Rods link the three poles of a circuit breaker to each other and to the spring drive. Each rod needs this fork at its right-hand-threaded end. Distances are from the pin's axis.

- Pin: 20 mm, with 45 mm between its head and its washer. On the drive's rod, two flat bars lie outside the fork, 46 mm apart.
- Lever: 20 mm thick, with an eye of 22 mm radius that widens to a hub of 32 mm radius, 110 away. It folds to within 46° of the rod.
- Rod: 30 mm tube, threaded M30 x 2 from 71 to 131. A 15 mm lock nut also sits on that thread. Turning the rod sets its length.
- Load: up to 19 kN of pull, the greatest force of the opening spring.

Two of a breaker's three work in a beam outdoors that isn't sealed against damp. Quantity: 900 a year.

I mill the fork from 45 mm square C45 bar, which already has the width that the pin allows, then tap and zinc-plate it against the damp.

**Gap.** At 21 mm it gives the lever 0.5 mm on each side and leaves two cheeks of 12 mm. Beside the pin hole they offer 2 x 12 x (45 - 20) = 600 mm², so 19 kN makes 32 MPa. The pin presses on them with 19 000/(2 x 12 x 20) = 40 MPa.

**Depth.** Folded to 46°, the lever's edge reaches about 60 mm from the pin before it leaves the fork. The floor lies at 70, with 8.5 mm radii in its corners, and clears it.

**Thread.** The body ends at 100. The rod, starting at 71, is held over 29 mm, about its own diameter, and 31 mm of its thread remain outside for the lock nut and for setting.

The end round the pin is a half circle of 22.5 mm radius.

The part in build123d (millimetres):

```python
"""Clevis. Milled from square bar and tapped M30 x 2; the origin is on the pin."""

import math
from build123d import *

CLEVIS_SIZE, CLEVIS_GAP, CLEVIS_THROAT, CLEVIS_LENGTH, CLEVIS_TAP, FORK_ROOT = 45, 21, 70, 100, 34, 8.5
LINK_ROD_D = 30
LINK_PIN_D = 20
PITCHES = {3: 0.5, 4: 0.7, 5: 0.8, 6: 1, 8: 1.25, 10: 1.5, 12: 1.75, 16: 2}  # ISO 261, coarse
UP = (Align.CENTER, Align.CENTER, Align.MIN)
MIDDLE = ((0, 0),)


def outline(*corners, on=Plane.XY):
    """A closed sketch through corners (x, y), or (x, y, radius) where one is rounded."""
    spots, turns = [Vector(c[0], c[1]) for c in corners], []
    for k, corner in enumerate(corners):
        here = spots[k]
        if len(corner) == 2:
            turns.append([here])
            continue
        back, ahead = (spots[k - 1] - here).normalized(), (spots[(k + 1) % len(spots)] - here).normalized()
        half, radius = math.acos(back.dot(ahead)) / 2, corner[2]
        reach = radius / math.tan(half)
        turns.append([here + back * reach, here + (back + ahead).normalized() * (radius / math.sin(half) - radius), here + ahead * reach])
    return joined(turns, on)


def joined(turns, on=Plane.XY):
    """A closed sketch of points and three-point arcs, with straight lines between them."""
    with BuildSketch(on) as sketch:
        with BuildLine():
            for k, turn in enumerate(turns):
                if (Vector(turns[k - 1][-1]) - Vector(turn[0])).length > 1e-6:
                    Line(turns[k - 1][-1], turn[0])
                if len(turn) == 3:
                    ThreePointArc(*turn)
        make_face()
    return sketch.sketch


def boss(diameter, start, end, at=MIDDLE, on=Plane.XY, mode=Mode.ADD):
    """Rounds on the piece that is being built, from start to end along the normal of a plane."""
    with Locations(*[on.location * Pos(x, y, min(start, end)) for x, y in at]):
        Cylinder(diameter / 2, abs(end - start), align=UP, mode=mode)


def bore(diameter, start, end, at=MIDDLE, on=Plane.XY):
    boss(diameter, start, end, at, on, Mode.SUBTRACT)


def core_hole(size, pitch=None):
    return math.ceil(round(10 * (size - (pitch or PITCHES[size])), 3)) / 10


def tapped(size, face, end, at=MIDDLE, on=Plane.XY, pitch=None, pointed=False):
    """Blind threads from a face to their end; the core holes go three pitches further, and may show the drill's point."""
    core, way = core_hole(size, pitch), math.copysign(1, end - face)
    bottom = end + way * 3 * (pitch or PITCHES[size])
    bore(size, face, end, at, on)
    bore(core, face, bottom, at, on)
    if pointed:
        with Locations(*[on.location * Location((x, y, bottom), (90 - 90 * way, 0, 0)) for x, y in at]):
            Cone(core / 2, 0, core / 2 * math.tan(math.radians(20)), align=UP, mode=Mode.SUBTRACT)


def fork_gap(tip, throat):
    """The milled gap of a fork that opens toward -z, seen along x."""
    half = CLEVIS_GAP / 2
    return [(half, tip), (half, throat, FORK_ROOT), (-half, throat, FORK_ROOT), (-half, tip)]


half = CLEVIS_SIZE / 2
with BuildPart() as clevis:
    extrude(joined([[(-half, 0), (0, -half), (half, 0)], [(half, CLEVIS_LENGTH)], [(-half, CLEVIS_LENGTH)]], Plane.XZ), half, both=True)
    extrude(outline(*fork_gap(-half, CLEVIS_THROAT), on=Plane.YZ), half, both=True, mode=Mode.SUBTRACT)
    bore(LINK_PIN_D, -half, half, on=Plane.XZ)
    tapped(LINK_ROD_D, CLEVIS_LENGTH, CLEVIS_LENGTH - CLEVIS_TAP, pitch=2)

result = clevis.part
```
